A robot's battery slides up through its chassis plate and must find its connector blind. Please design the bay above the plate.

The battery is 200 wide, 154 long and 80 high, weighs 5.2 kg, and stands 76 above the plate's top face. The plate is 4 thick, its opening leaves the battery 0.5 on all four sides, and a lid below carries it. Zero is the battery's centre; x is across, y rearward. The plate has M4 threads at (±114, ±45).

The floating connector sits at (56, 42). Its body is 46 x 14, with M4 screws 62 apart in x. It drops in from above, and its nose reaches 15.5 below its flange, of which 10 must enter the battery; its tip is chamfered 1.5. A foam pad over the battery stops rattling.

Wheel leads pass the plate outside x ±116, 16 wide, centred on y 8; keep them free. A side knock throws the battery sideways with about 50 N. 1,000 a year.

The lid carries the weight, so the bay only guides the battery, holds the connector and gives the foam a ceiling. A hat section in 1.5 mm galvanised sheet does all three with eight bends: four for the hat, and two for each of the tongues that guide the battery's ends. The sheet needs no coating after cutting, which keeps it cheap.

The side walls stand 1 mm off the battery. The connector's flange must lie 15.5 − 10 = 5.5 mm above the battery, so the roof's underside is 4 mm above it. Two M4 nuts are pressed in from below; they are 2 mm high and leave 2 mm free. The connector's window is 47 x 15.

The hat is 120 mm long, shorter than the battery, because the plate locates the ends once the battery is home. That still covers the connector and the foot screws. On the way up, though, the 4 mm plate alone would let the battery tip fore and aft. The connector's nose meets it when its top is 76 − 10 = 66 mm above the plate, where a tilt of 2° would put it 66 × tan 2° = 2.3 mm off; chamfer and window forgive only 1.5 + 0.5 = 2 mm. So the roof has a tongue 40 mm wide in the middle of its front and rear edges, folded down 1 mm off the battery's ends and reaching 30 mm below the roof, with the last 5 mm splayed outward at 45°. The straight part begins 80 − 25 = 55 mm above the plate, so the battery's top is 66 − 55 = 11 mm inside it when it meets the nose, and at most 1 mm off. The feet reach to x ±122 and are notched where the wheel leads pass.

CAD program (CadQuery, mm):

```python
"""Battery bay, in the robot's frame: the battery's centre lies at y = -8, and the plate's top face at z = 46."""

import cadquery as cq

SIDES = (1, -1)  # the robot's left, then its right
CLEAR = {2.5: 2.9, 3: 3.4, 3.5: 3.9, 4: 4.5, 5: 5.5, 6: 6.6}  # clearance holes
PLATE_T = 4
BOTTOM_Z = 42
BOTTOM_TOP = BOTTOM_Z + PLATE_T
BATTERY_SIZE = (200, 154, 80)
BATTERY_Y = -8
BAY_T = 1.5
BAY_WIDTH = 120
BAY_TONGUE = (40, 30, 5)  # width, reach below the roof, and splay of the tip
BAY_SCREW_X = 114
BATTERY_GAP = 4
DOCK_AT = (56, 34)
DOCK_SIZE = (46, 14)
DOCK_HOLES = 62
BAY_SCREW_PITCH = 90
CLINCH = {4: (5.4, 7.9, 2), 5: (6.4, 8.7, 2), 6: (8.7, 11, 4)}  # hole, body, height
ROCKER_X = 154
LEAD_WAY = (116, 16)


def corners(length, width, x=0, y=0):
    return [(x + a * length / 2, y + b * width / 2) for a in SIDES for b in SIDES]


def rounded(points):
    """A polygon of (x, y) or (x, y, corner radius), counter-clockwise."""
    outline = [p[:2] for p in points]
    sketch = cq.Sketch().polygon(outline + outline[:1])
    for x, y, radius in (p for p in points if len(p) == 3):
        sketch.reset().vertices(cq.selectors.NearestToPointSelector((x, y, 0))).fillet(radius)
    return sketch.reset()


def symmetric(half):
    """Completes the right half of an outline."""
    return [*half, *[(-p[0], *p[1:]) for p in reversed(half)]]


def pad(length, width, radius, places):
    return cq.Sketch().push(places).rect(length, width).reset().vertices().fillet(radius).reset()


def strip(points, thickness):
    """The section of a bent sheet: the points follow one face, and the metal lies to their left."""
    radius, points = thickness, [cq.Vector(*p) for p in points]
    ways = [(b - a).normalized() for a, b in zip(points, points[1:])]
    near, far = [], []
    for p, a, b in zip(points, ways[:1] + ways, ways + ways[-1:]):
        q = p + cq.Vector(-a.y - b.y, a.x + b.x) * (thickness / (1 + a.dot(b)))
        turn = a.cross(b).z
        near.append((p.x, p.y, radius + thickness * (turn > 0)) if turn else (p.x, p.y))
        far.append((q.x, q.y, radius + thickness * (turn < 0)) if turn else (q.x, q.y))
    return rounded(near + far[::-1])


BAY_SCREWS = corners(2 * BAY_SCREW_X, BAY_SCREW_PITCH, 0, BATTERY_Y)
DOCK_SCREWS = [(DOCK_AT[0] + s * DOCK_HOLES / 2, DOCK_AT[1]) for s in SIDES]
BATTERY_TOP = BOTTOM_Z + BATTERY_SIZE[2]
BAY_ROOF = BATTERY_TOP + BATTERY_GAP

# Notches that pass the bow of each wheel's lead as the wheel goes in from below.
lead_ways = pad(2 * (ROCKER_X - LEAD_WAY[0]), LEAD_WAY[1], 4, [(s * ROCKER_X, 0) for s in SIDES])
dock = pad(DOCK_SIZE[0] + 1, DOCK_SIZE[1] + 1, 2, [DOCK_AT])

side, roof, edge = BATTERY_SIZE[0] / 2 + 1, BAY_ROOF, BAY_SCREW_X + 8
width, reach, splay = BAY_TONGUE
end, tip = BATTERY_SIZE[1] / 2 + 1, BAY_ROOF - reach

bay = (
    cq.Workplane("XZ", origin=(0, BATTERY_Y, 0))
    .placeSketch(strip(symmetric([(-edge, BOTTOM_TOP), (-side, BOTTOM_TOP), (-side, roof)]), BAY_T))
    .extrude(BAY_WIDTH / 2, both=True)
)
# the tongues guide the battery's ends to the connector
tongues = (
    cq.Workplane("YZ", origin=(0, BATTERY_Y, 0))
    .placeSketch(strip(symmetric([(-end - splay, tip), (-end, tip + splay), (-end, roof)]), BAY_T))
    .extrude(width / 2, both=True)
)
flange_plane = cq.Workplane("XY", origin=(0, 0, BOTTOM_TOP))
roof_plane = cq.Workplane("XY", origin=(0, 0, roof))

result = (
    bay.union(tongues)
    .cut(flange_plane.pushPoints(BAY_SCREWS).circle(CLEAR[4] / 2).extrude(BAY_T))
    .cut(flange_plane.placeSketch(lead_ways).extrude(BAY_T))
    .cut(roof_plane.pushPoints(DOCK_SCREWS).circle(CLINCH[4][0] / 2).extrude(BAY_T))
    .cut(roof_plane.placeSketch(dock).extrude(BAY_T))
)
```
